Grippers bolt to the lower end of our robot's vertical ram, and this piece is what they meet. The tool side follows ISO 9409-1-125-6-M10: a register of 160 mm h8, a recess of 80 mm H7, six M10 threads on a 125 mm circle, and one 10 mm H7 pin hole on the same circle. Use the tool face as datum.

Behind it comes the ram, a 120 mm square steel tube with 6 mm walls and outer corners of 12 mm radius, joined permanently. The face must finish square to the seats of the ram's guide rails. Two opposite sides of the tube carry those rails, and a third carries the arm of the cable chain. The pin hole lies toward the middle of that third side, which is +x in the model.

Gripper and load weigh 100 kg together and push sideways with up to 450 N at work, and about 800 N in a run into the end stops. Indoor use, some dust. We build 20 a year.

Register, recess and bore are all round about one axis, so the piece is turned, from S235 that can be welded to the ram. Welding would spoil a finished face. It's therefore turned with stock on face, register and recess, and these are finished on the ram, square to its rail seats. The holes follow after that.

It has two steps. The front 15 mm is the 160 mm register. The back 15 mm is 180 mm across, because the tube's rounded corners reach a circle of almost 160 mm; the larger step leaves 10 mm there for the weld.

At 30 mm in all, the M10 threads can be blind, 16 mm deep. Their drill stops at 20.5 mm, leaving 9.5 mm of steel behind. The recess is 8 mm deep and the pin hole 12 mm. Face and recess edges have 1 mm chamfers to lead the gripper in. A 40 mm bore runs through the middle.

The model, in FreeCAD:

```python
"""Tool flange."""

import math
import FreeCAD as App
import Part
from FreeCAD import Vector


def ring(circle, count, z, start=0):
    turns = [math.radians(start + 360 * i / count) for i in range(count)]
    return [Vector(circle / 2 * math.cos(t), circle / 2 * math.sin(t), z) for t in turns]


PITCH = {4: 0.7, 5: 0.8, 6: 1, 8: 1.25, 10: 1.5, 12: 1.75, 16: 2}
FLANGE_D, FLANGE_BACK_D, FLANGE_T, FLANGE_STEP, FLANGE_BORE = 160, 180, 30, 15, 40
FLANGE_RECESS, FLANGE_RECESS_H, FLANGE_CIRCLE, FLANGE_CHAMFER = 80, 8, 125, 1  # ISO 9409-1-125-6-M10
# kind, size, points, depth
FLANGE_HOLES = [("blind", 10, ring(FLANGE_CIRCLE, 6, 0, 30), 16), ("pin", 10, ring(FLANGE_CIRCLE, 1, 0), 12)]


def cut_holes(shape, table):
    tools = []
    for kind, size, points, depth in table:
        for p in points:
            tool = Part.makeCylinder(size / 2, depth, p)
            if kind == "blind":
                tool = tool.fuse(Part.makeCylinder(tap_drill(size) / 2, depth + 3 * PITCH[size], p))
            if kind == "pin":
                # the drill's point
                tool = tool.fuse(Part.makeCone(size / 2, 0, 0.3 * size, p + Vector(0, 0, depth)))
            tools.append(tool)
    return shape.cut(tools)


def tap_drill(size):
    return round(size - PITCH[size], 1)


def disc(d, z0, z1):
    return Part.makeCylinder(d / 2, z1 - z0, Vector(0, 0, z0))


flange = disc(FLANGE_D, 0, FLANGE_STEP).fuse(disc(FLANGE_BACK_D, FLANGE_STEP, FLANGE_T))
flange = flange.cut(disc(FLANGE_RECESS, 0, FLANGE_RECESS_H))
flange = flange.cut(disc(FLANGE_BORE, 0, FLANGE_T)).removeSplitter()
flange = flange.makeChamfer(FLANGE_CHAMFER, [e for e in flange.Edges if abs(e.CenterOfMass.z) < 1e-6])
flange = cut_holes(flange, FLANGE_HOLES)

result = flange
Part.show(result)
```
